- Carries the bearings of a spindle that holds a test load out in front. Datum: front face of the front bearing; distances run backwards.
- Bearings: 60 × 95 × 18, a pair with a 24 mm spacer, 60 long in all. Front abutment for the outer rings: 86 bore.
- Housing: cast aluminium, bore 120, front face at 2 in a recess 154 across, six M5 threads on a 138 circle.
- Clamp ring behind, with a 1 mm nose: six M4 on 108.
- The shaft and its bearings should be put together on the bench and go into the housing from the front as a unit.
- Load: 20 kg centred 140 in front of the datum, in any direction.
- Temperature changes of about 10 °C, dry air. One per machine, 12 machines a year.

With the load's centre 170 mm ahead of the middle of the pair, the bearings see about 33 N m of tilt. Any looseness in their seat would show at the load. A steel sleeve keeps the fit when the aluminium housing warms, and lets bearings and shaft be put together on the bench and go in as one.

The 95 bore runs straight from the front lip to the open rear end, so one grinding pass trues both bearing seats, and the shoulder is ground in the same holding. The lip is 6 thick with an 86 bore.

The body is 119.96 outside, a close sliding fit in the housing. That leaves a wall of 12.5, room for the clamp ring's M4 threads. The flange is 150 by 8 and drops into the recess, with its screws reached from the front. C45 is turned, ground and blackened against rust.

The part in FreeCAD (millimetres):

```python
"""Roll sleeve."""

import math
import FreeCAD as App
import Part
from FreeCAD import Vector

EDGE = 0.5  # lead-in and edge break
PILOT = 0.04  # play of a spigot, H7/g6
PITCH_OF = {3: 0.5, 4: 0.7, 5: 0.8, 6: 1, 8: 1.25, 10: 1.5, 12: 1.5, 16: 1.5, 20: 1.5}  # from M12, the fine threads of glands and plungers
CLEARANCE = {3: 3.4, 4: 4.5, 5: 5.5, 6: 6.6, 8: 9, 10: 11}  # ISO 273

ROLL_BEARING_D = 95  # 7012 pair
ROLL_BEARING_W = 18
ROLL_SPACER = 24
ROLL_ABUT = 86  # shoulder of the outer ring
ROLL_SLEEVE_D = 120
SLEEVE_FLANGE_D = 150
SLEEVE_FLANGE_T = 8
SLEEVE_PCD = 138
SLEEVE_SCREWS = 6
LIP_T = 6
CLAMP_NOSE = 1
CLAMP_SCREWS = 6


def turned(corners):
    """Round piece from the (diameter, z) corners of its half section; a third size chamfers that corner."""
    ends = [Vector(c[0] / 2, 0, c[1]) for c in corners]
    points = []
    for i, c in enumerate(corners):
        if len(c) == 3:
            for other in (ends[i - 1], ends[(i + 1) % len(ends)]):
                along = (other - ends[i]).normalize()
                points.append(ends[i] + along * c[2])
        else:
            points.append(ends[i])
    half = Part.Face(Part.makePolygon(points + points[:1]))
    return half.revolve(Vector(0, 0, 0), Vector(0, 0, 1), 360)


def circle(pcd, n, z, start=0):
    """n places on a circle."""
    angles = [math.radians(start + 360 * k / n) for k in range(n)]
    return [Vector(pcd / 2 * math.cos(a), pcd / 2 * math.sin(a), z) for a in angles]


ROLL_SEAT = SLEEVE_FLANGE_T - LIP_T  # the sleeve's flange on the housing
ROLL_SLEEVE_END = 2 * ROLL_BEARING_W + ROLL_SPACER + CLAMP_NOSE
ROLL_SLEEVE_CORNERS = [
    (ROLL_ABUT, -LIP_T, EDGE), (SLEEVE_FLANGE_D, -LIP_T, EDGE), (SLEEVE_FLANGE_D, ROLL_SEAT, EDGE), (ROLL_SLEEVE_D - PILOT, ROLL_SEAT),
    (ROLL_SLEEVE_D - PILOT, ROLL_SLEEVE_END, 1), (ROLL_BEARING_D, ROLL_SLEEVE_END, EDGE), (ROLL_BEARING_D, 0), (ROLL_ABUT, 0, EDGE)]

# sleeve screws
holes = [Part.makeCylinder(CLEARANCE[5] / 2, SLEEVE_FLANGE_T, p)
         for p in circle(SLEEVE_PCD, SLEEVE_SCREWS, -LIP_T)]

# clamp ring
d, depth = 4, 9
core = round(d - PITCH_OF[d], 1)
drilled = depth + 3 * PITCH_OF[d]
tap = turned([(0, 0), (d, 0), (d, -depth), (core, -depth), (core, -drilled), (0, -drilled - 0.3 * core)])
holes += [tap.translated(p) for p in circle(ROLL_BEARING_D + 13, CLAMP_SCREWS, ROLL_SLEEVE_END, 30)]

piece = turned(ROLL_SLEEVE_CORNERS)
result = piece.cut(holes)
Part.show(result)
```
